- Pushes the used tip off a pipette with up to 25 N when a rod beside the plunger is pressed 7 mm down. The tip is free after 2.5 mm.
- Datum (mm): tip cone's axis, heights from the handle's lower rim, X forward.
- Tip: rim 7.2 outside, 5.2 bore, upper face at -90.5.
- Tip cone, inside the sleeve: 5.7 across at -86, 7.2 at -28, 8.2 at -10; a spanner hexagon 14 over its corners from -5.5; a wide flange at 8.
- Rod: 2.5 thick at (12, -4), flat end at 0.5; groove 1.9 across from 2 to 3.2, its lower side sloped 45°. The rod also lifts the sleeve back.
- Handle's mouth: egg-shaped room, Y ±10.3, X -9.8 to 15.3.
- The user pulls the sleeve off by hand to clean the cone.
- 121 °C steam, 70% ethanol. Yearly need: 50,000.

The tip needs only the last 2.5 mm of a 7 mm stroke, so the sleeve ends 4.5 mm above the rim, at -86. Its end has a 6.0 mm bore, which clears the 5.7 mm cone, and a 7.2 mm face that matches the rim: 25 N / 12.4 mm² = 2 MPa.

From there it is a long tube that widens upward to pass over the spanner hexagon. It stops at 7.5 mm, just under the cone's flange. Walls are about 1 to 1.25 mm over the upper part.

The rod stands 12.6 mm off the axis, so a lug on the front reaches out to it. The rod's end pushes on the floor of a socket, and the latch carries only the sleeve's weight and friction on the way back. The latch is a 2.2 mm wide arm between two slits that enters the groove by 0.3 mm. A firm pull slides it over the 45° slope.

PP flexes at the latch and stands steam. The tube is injection moulded on one long core.

The model, in FreeCAD:

```python
"""Ejector sleeve."""

from math import hypot, radians, tan
import FreeCAD as App
import Part
from FreeCAD import Vector

DRAFT = 0.6
SLEEVE_END_Z = -86
SLEEVE_TOP_Z = 7.5
SLEEVE_LINE = [(4.8, -35), (5, -31), (5.6, -27), (6.6, -23.7), (7.7, -20.3), (8.5, -16.7), (8.9, -12.5), (9.1, -6), (9.2, 0), (9.35, SLEEVE_TOP_Z)]
LUG = [(-10, 7.5, 5, 2), (-7, 8.9, 8.6, 3), (-4.5, 11, 11.6, 3.6), (-2.2, 13.1, 13.4, 3.9),  # height, front, width, corner
       (0.5, 14.15, 14.3, 4), (4, 14.4, 14.6, 4), (SLEEVE_TOP_Z, 14.55, 14.8, 4)]
ROD_AT = (12, -4)
ROD_D = 2.5
ROD_Z = (0.5, 112)
ROD_GROOVE = 1.9
ROD_GROOVE_Z = (2, 3.2)
LATCH_DEPTH, LATCH_W, LATCH_SLIT, LATCH_ROOT_Z = (ROD_D - ROD_GROOVE) / 2, 2.2, 0.7, 6.4


def lean(length):
    return length * tan(radians(DRAFT))


def turned(*run):
    """A solid of revolution about Z from a closed outline through (radius, height) corners; a list among them is a smooth curve."""
    steps = [[Vector(-r, 0, z) for r, z in (step if isinstance(step, list) else [step])] for step in run]
    edges = []
    for points, following in zip(steps, steps[1:] + steps[:1]):
        if len(points) > 1:
            curve = Part.BSplineCurve()
            curve.interpolate(points)
            edges.append(curve.toShape())
        edges.append(Part.makeLine(points[-1], following[0]))
    return Part.Face(Part.Wire(edges)).revolve(Vector(0, 0, 0), Vector(0, 0, 1), 360)


def pad(z, u, v, radius):
    """A rectangle over the spans u and v at the height z, with round corners."""
    corners = [(u[1] - radius, v[0] + radius, 270), (u[1] - radius, v[1] - radius, 0),
               (u[0] + radius, v[1] - radius, 90), (u[0] + radius, v[0] + radius, 180)]
    arcs = [Part.makeCircle(radius, Vector(cx, cy, z), Vector(0, 0, 1), start, start + 90) for cx, cy, start in corners]
    edges = []
    for arc, following in zip(arcs, arcs[1:] + arcs[:1]):
        edges += [arc, Part.makeLine(arc.Vertexes[-1].Point, following.Vertexes[0].Point)]
    return Part.Wire(edges)


def peg(d, start, end, at=(0, 0)):
    """A round of diameter d at the height start, with draft toward the height end."""
    length = abs(end - start)
    return Part.makeCone(d / 2, d / 2 - lean(length), length, Vector(*at, start), Vector(0, 0, end - start))


def across(width):
    return -width / 2, width / 2


x, y = ROD_AT
sleeve = turned((0, SLEEVE_END_Z), (3.6, SLEEVE_END_Z), (3.9, SLEEVE_END_Z + 0.3), SLEEVE_LINE, (0, SLEEVE_TOP_Z))
lug = Part.makeLoft([pad(z, (0, front), across(width), corner) for z, front, width, corner in LUG], True, False, False, 8)
sleeve = sleeve.fuse(lug).removeSplitter()

# the seam where the lug leaves the round of the sleeve
seam = [e for e in sleeve.Edges
        if e.CenterOfMass.x > 0 and -20 < e.CenterOfMass.z < SLEEVE_TOP_Z - 0.1
        and all(hypot(v.X, v.Y) < SLEEVE_LINE[-1][0] + 0.01 for v in e.Vertexes)]
sleeve = sleeve.makeFillet(3, seam)

sleeve = sleeve.cut(turned(
    (0, SLEEVE_END_Z), (3, SLEEVE_END_Z), [(3.8, -35), (4, -31), (4.55, -26.7), (5.5, -23.3), (6.6, -20), (7.3, -16.5), (7.7, -12.5)],
    (8.1, SLEEVE_TOP_Z), (0, SLEEVE_TOP_Z)))

# cored out
inset = lean(9)
sleeve = sleeve.cut(Part.makeLoft([
    pad(SLEEVE_TOP_Z, (10, 13), (-1.4, 4.8), 1),
    pad(SLEEVE_TOP_Z - 9, (10 + inset, 13 - inset), (-1.4 + inset, 4.8 - inset), 1 - inset)], True, True))

# socket and latch for the rod; a pull of about 10 N lifts the latch over the groove's slope, for cleaning
sleeve = sleeve.cut(peg(ROD_D + 0.2, SLEEVE_TOP_Z, ROD_Z[0], ROD_AT))
r, catch, arm = ROD_D / 2, ROD_GROOVE_Z[0], (y - LATCH_W / 2, y + LATCH_W / 2)
slit = Part.makeBox(3, LATCH_W + 2 * LATCH_SLIT, LATCH_ROOT_Z - ROD_Z[0], Vector(x, arm[0] - LATCH_SLIT, ROD_Z[0]))
slit = slit.cut(Part.makeBox(3, LATCH_W, LATCH_ROOT_Z - catch, Vector(x, arm[0], catch)))
sleeve = sleeve.cut(slit)

latch = turned((r, catch), (r + 0.6, catch), (r + 0.6, catch + 1.6), (r, catch + 0.5))
latch = latch.translated(Vector(x - LATCH_DEPTH, y, 0))
latch = latch.common(Part.makeBox(ROD_D, LATCH_W, LATCH_ROOT_Z, Vector(x, arm[0], 0)))

result = sleeve.fuse(latch).removeSplitter()
Part.show(result)
```
